Platinum sensor wires in a 5.5 mm insulator need protection from the hot air and the live heater rods of a furnace chamber that reaches 1500 °C. The protection starts in a steel fitting with a seat 10.3 mm across, which runs 15 mm outward from the shell's face, and it passes up through soft insulation; measured inward from that face, the chamber begins at 111 mm and a ceramic work tube may dip to about 156 mm while it is being loaded. Two 16 mm rods pass 35 mm to either side of its line, and 120 are needed a year.

Platinum is spoiled by vapours at this heat, and the rods alongside are live. The sheath therefore has to be gas-tight and insulating at 1500 °C, and dense alumina is both. Slip casting forms the long thin tube with its end closed in one piece.

It is 10 mm outside with a 2 mm wall. The 6 mm bore leaves the insulator 0.25 mm all round, and the outside leaves 0.15 mm for cement in its seat.

The length is 165 mm: 15 mm in the seat and 150 mm inward. The tip then stands 39 mm inside the chamber, and 6 mm below the lowest dip of the work tube. The rods clear its sides by 35 − 8 − 5 = 22 mm. The closed end is a full dome, which has no corner to crack on heating.

The part in build123d (millimetres):

```python
"""Thermocouple sheath. z = 0 is the shell's outer face and z points outward, which is down in the furnace; SHELL_R and SHEATH_TIP_R are measured from the furnace's axis. From 15 beyond the shell's outer face inward; its closed end, at z = -150, lies between the two lowest rods, below the reach of a work tube that dips while it is being loaded."""

from build123d import *

SHELL_R = 211
SHEATH_D = 10
SHEATH_BORE = 6
SHEATH_GRIP = 15
SHEATH_TIP_R = 61

tip = SHEATH_TIP_R - SHELL_R + SHEATH_D / 2
with BuildPart() as part:
    with BuildSketch(Plane.XZ):
        with BuildLine():
            dome = CenterArc((0, tip), SHEATH_D / 2, -90, 90)
            Line(dome @ 1, (SHEATH_D / 2, SHEATH_GRIP))
            offset(amount=(SHEATH_D - SHEATH_BORE) / 2, side=Side.LEFT)
        make_face()
    revolve(axis=Axis.Z)

result = part.part
```
